An air-driven oil booster hangs in a machine housing, and its upper end must be closed and held down. Heights count from the housing's top face, sideways distances from the booster's axis.

- Booster collar: 80 mm across, 5 mm high. Its flat top is free for a seal between diameters 68 and 79.
- Housing: four M6 threads at the corners of a 68 mm square.
- Air at up to 0.7 MPa acts under the cap.
- At rest a spring presses the piston's 16 mm boss against the cap at height 5, with about 120 N.
- A fitter must be able to reach the piston with a depth gauge along the axis. An M10 × 1 plug, 6 mm long, closes that way.
- Room: 44 mm from the axis to each side.
- Oil mist and coolant; 120 a year.

Air pushes up inside the seal with 0.7 × π/4 × 75.9² = 3.2 kN, or 0.8 kN on each M6 screw. A solid block of C45 carries that easily, and at 120 a year milling in two set-ups needs no tooling.

The screws stand on a square, so the cap is square too: 86 mm, which leaves 1 mm to the room's limit. A recess of 80.2 mm, 5 deep, fits over the collar, so the cap centres itself and holds the booster down.

An O-ring of 70 × 2.5 mm lies in the recess's floor. Its groove runs from 69.1 to 75.9 mm, inside the collar's flat top, and its depth of 2 mm squeezes the cord by a fifth.

Above the recess 8 mm remain, enough thread for the plug. That makes 13 mm in all, and the screw heads sink 6.5 mm into it.

The part in FreeCAD (millimetres):

```python
"""Booster cap."""

import FreeCAD as App
import Part
from FreeCAD import Vector

CLEAR = {6: 6.6}
CORD, FACE_GROOVE = 2.5, (3.4, 2)  # O-rings, and the width and depth of their groove in a face: squeezed 20 %


def grid(us, vs):
    return [(u, v) for u in us for v in vs]


def both(size):
    return (-size, size)


def face_groove(bore):
    """The diameters of the groove for an O-ring of this bore."""
    return bore + CORD - FACE_GROOVE[0], bore + CORD + FACE_GROOVE[0]


def cut_groove(shape, bore, floor):
    inner, outer = face_groove(bore)
    base = Vector(0, 0, floor)
    ring = Part.makeCylinder(outer / 2, FACE_GROOVE[1], base).cut(Part.makeCylinder(inner / 2, FACE_GROOVE[1], base))
    return shape.cut(ring)


BOOSTER_CAP = (86, 13)
BOOSTER_BOLTS = grid(both(34), both(34))
BARREL_COLLAR = (80, 5)
COLLAR_O_RING = 70


def make_booster_cap():
    size, height = BOOSTER_CAP
    cap = Part.makeBox(size, size, height, Vector(-size / 2, -size / 2, 0))
    corners = [e for e in cap.Edges if abs(e.CenterOfMass.z - height / 2) < 1e-6]
    cap = cap.makeFillet(4, corners)

    holes = []
    for x, y in BOOSTER_BOLTS:
        holes.append(Part.makeCylinder(CLEAR[6] / 2, height, Vector(x, y, 0)))
        holes.append(Part.makeCylinder(11 / 2, 6.5, Vector(x, y, height - 6.5)))
    holes.append(Part.makeCylinder(10 / 2, height))  # for a depth gauge, which reads the stroke
    holes.append(Part.makeCylinder((BARREL_COLLAR[0] + 0.2) / 2, BARREL_COLLAR[1]))
    for hole in holes:
        cap = cap.cut(hole)

    cap = cut_groove(cap, COLLAR_O_RING, BARREL_COLLAR[1])
    return cap.removeSplitter()


result = make_booster_cap()
Part.show(result)
```
